Design the front eye of a small linear actuator, which joins its push rod to the lever of a ventilation flap. The datum is the rod's front end face.

- Rod: aluminium tube, 9 mm outside, with an M7 x 1 thread 13.5 mm deep in its end.
- A 3.5 mm lead screw runs inside the rod. With the actuator fully closed, it reaches to 2 mm behind the datum.
- Clevis: parallel pin of 4 mm, centred 5.5 mm in front of the datum and square to the rod. The clevis is 6.2 to 6.6 mm wide inside, and its cheeks reach 3.5 mm past the pin's centre.
- A bush with a 9.1 mm bore is slid over the eye at assembly. Fully closed, the eye's first 1.5 mm lies inside it.
- Load: 60 N along the rod, push and pull.
- It works in the open, with some spray, at -5 to +45 °C.
- Quantity: 100,000 a year.

The bush sets the eye's girth and the clevis its thickness. The section is therefore an 8.8 mm circle with two flats 6 mm apart: it passes the 9.1 mm bore with 0.15 mm a side and leaves 0.2 mm in all in the narrowest clevis. The edges are rounded. A 4.2 mm hole takes the pin, 5.5 mm from the shoulder, and 2.4 mm of material stands in front of it.

The M7 stud is 12 mm long in a 13.5 mm thread, so the shoulder meets the rod before the stud bottoms. It has to be hollow, because the lead screw enters it. The bore is 4 mm at the shoulder and widens with 0.5 degrees of draft towards the open end, so the core draws out.

This stud is the weakest section. At the thread root, 5.77 mm, it has 13.6 mm², so 60 N gives 4.4 MPa. That is low for PA6-GF30, which also does not rust in the spray. Injection moulding forms the thread in the two mould halves, with no cutting afterwards.

The part in CadQuery (millimetres):

```python
"""Rod eye. Lies along x, with its shoulder at x = 0."""

import math

import cadquery as cq

NOSE_R = 0.6
DRAFT = 0.5
PIN_HOLE = 4.2
TIP_W, TIP_T, TIP_L, TIP_R, TIP_HOLE, TIP_CROWN = 8.8, 6, 10, 1.5, 5.5, 12
ROD_THREAD = 7
TIP_STUD = 12
TIP_BORE = 4


def flatted(d, across):
    """A circle with two flats."""
    y, z = math.sqrt(d**2 - across**2) / 2, across / 2
    return (
        cq.Workplane("YZ")
        .moveTo(-y, -z)
        .lineTo(y, -z)
        .threePointArc((d / 2, 0), (y, z))
        .lineTo(-y, z)
        .threePointArc((-d / 2, 0), (-y, -z))
        .close()
    )


crown = (
    cq.Workplane("XY")
    .sphere(TIP_CROWN)
    .rotate((0, 0, 0), (0, 0, 1), 180)
    .translate((TIP_L - TIP_CROWN, 0, 0))
)
eye = flatted(TIP_W, TIP_T).extrude(TIP_L).edges("|X").fillet(TIP_R)
eye = eye.intersect(crown).faces("%SPHERE").edges().fillet(NOSE_R)
eye = eye.union(cq.Workplane("YZ").circle(ROD_THREAD / 2).extrude(-TIP_STUD))

# room for the lead screw's end
bore = cq.Solid.makeCone(
    TIP_BORE / 2,
    TIP_BORE / 2 + TIP_STUD * math.tan(math.radians(DRAFT)),
    TIP_STUD,
    pnt=cq.Vector(0, 0, 0),
    dir=cq.Vector(-1, 0, 0),
)
eye = eye.cut(cq.Workplane(obj=bore))

pin = cq.Workplane("XY").center(TIP_HOLE, 0).circle(PIN_HOLE / 2).extrude(TIP_T, both=True)
result = eye.cut(pin)
```
